- This is the sliding piece between a fixed rod and a moving heat shield in a vacuum furnace's door. It travels 100 mm with the shield, at 100 mm/s, a few times per batch.
- The rod is ground to 20 mm and welded in at one end, so it may stand slightly out of parallel.
- The shield's plate is 4 mm thick. It grips the piece in a slot 26.3 mm wide that points at the door's axis and is open at its outer end. The slot's inner end is a half round, centred 8 mm inward of the rod's axis while cold. In the heat the plate grows up to 7.7 mm outward past the rod. The piece must be able to shift along the slot, but has to travel with the plate.
- Load: at worst one piece carries the whole shield, 40 kg or about 400 N, across the slot.
- It works hot and in vacuum, where grease would evaporate. It sits behind the shield, away from the furnace's load, which must not pick up carbon.
- 48 pieces a year.

Grease is ruled out, so the bush itself must run dry and stand heat: graphite. The furnace's load must not pick up carbon, but the bush stays behind the shield, outside the hot zone. In vacuum graphite loses the moisture that makes it slippery, so it rubs harder and sheds some dust. At a friction of about 0.5 the 400 N cost 200 N, which the shield's cylinder, with 1680 N, can spare. The cooling gas could carry the dust to the load, so at each service it is sucked off rods and bushes, and bores and necks are checked for wear.

Graphite is weak, so the pressures count. On the rod, 400 N over 20 × 20 mm gives 1 MPa. On the plate's edge the round neck bears on a line 4 mm long, with 100 N/mm. With 10 GPa for graphite, and steel against it, the pair's stiffness is 9900 MPa, and the pressure peaks at √(100 × 9900 / (π × 13)) = 156 MPa. The shear under the line is 0.3 × 156 = 47 MPa. So the graphite is a fine-grained grade with a crushing strength of at least 130 MPa, which stands about half of that, 65 MPa, in shear. The surface itself crumbles a little where the growing plate rubs it, and the line wears to a narrow flat: at 0.04 mm deep it is 2 mm wide, and the pressure is down to 400 / (4 × 2) = 50 MPa.

The body is 32 mm across and 20 long. The bore of 20.5 leaves 0.5 mm on the rod, for rods that are not quite parallel. A groove all round, 3 mm deep and 4.3 wide, leaves a round neck of 26 mm. The bush slips into the slot from its open end and can slide along its straight sides, while shoulders of nearly 8 mm on both sides carry it along with the plate. Between groove and bore 2.75 mm of graphite remain.

The neck is round because the slot's inner end is. Two flats 26 mm apart would press less on the plate's edge, but on this body they are 18.7 mm long. Their corners lie 9.3 mm inward of the rod's axis and meet the slot's round end once the plate has grown about 0.7 mm of its 7.7, and the hot shield jams on its rods. At full growth the slot ends 8 + 13.15 - 7.7 = 13.45 mm inward of the rod's axis. The round neck reaches 13 mm, which leaves 0.45 mm, more than the 0.25 mm by which the bush can stand off the rod's axis.

It is turned and bored from bar, with the groove in the same setting.

The part in build123d (millimetres):

```python
"""Guide bush."""

from build123d import *

PLATE_T = 4
GUIDE_D = 20
GUIDE_BUSH = (32, 20)
GUIDE_NECK = 26  # round, to enter the round end of the plate's slot
GUIDE_PLAY = 0.3


def turned(profile, axis=Axis.Z, mode=Mode.ADD):
    """Revolves points (radius, place along the axis)."""
    with BuildSketch(Plane.XZ if axis == Axis.Z else Plane.XY) as section:
        Polygon(*profile, align=None)
    revolve(section.sketch, axis, mode=mode)


def stepped(start, *steps, bore=0):
    """A shaft along z from start; each step is (diameter, z at its end)."""
    ends = [start, *(end for _, end in steps)]
    turned([(bore / 2, start), *((d / 2, z) for k, (d, _) in enumerate(steps) for z in ends[k:k + 2]), (bore / 2, ends[-1])])


d, long = GUIDE_BUSH
groove = PLATE_T + GUIDE_PLAY
with BuildPart() as sleeve:
    stepped(-long / 2, (d, -groove / 2), (GUIDE_NECK, groove / 2), (d, long / 2), bore=GUIDE_D + 0.5)

result = sleeve.part
```
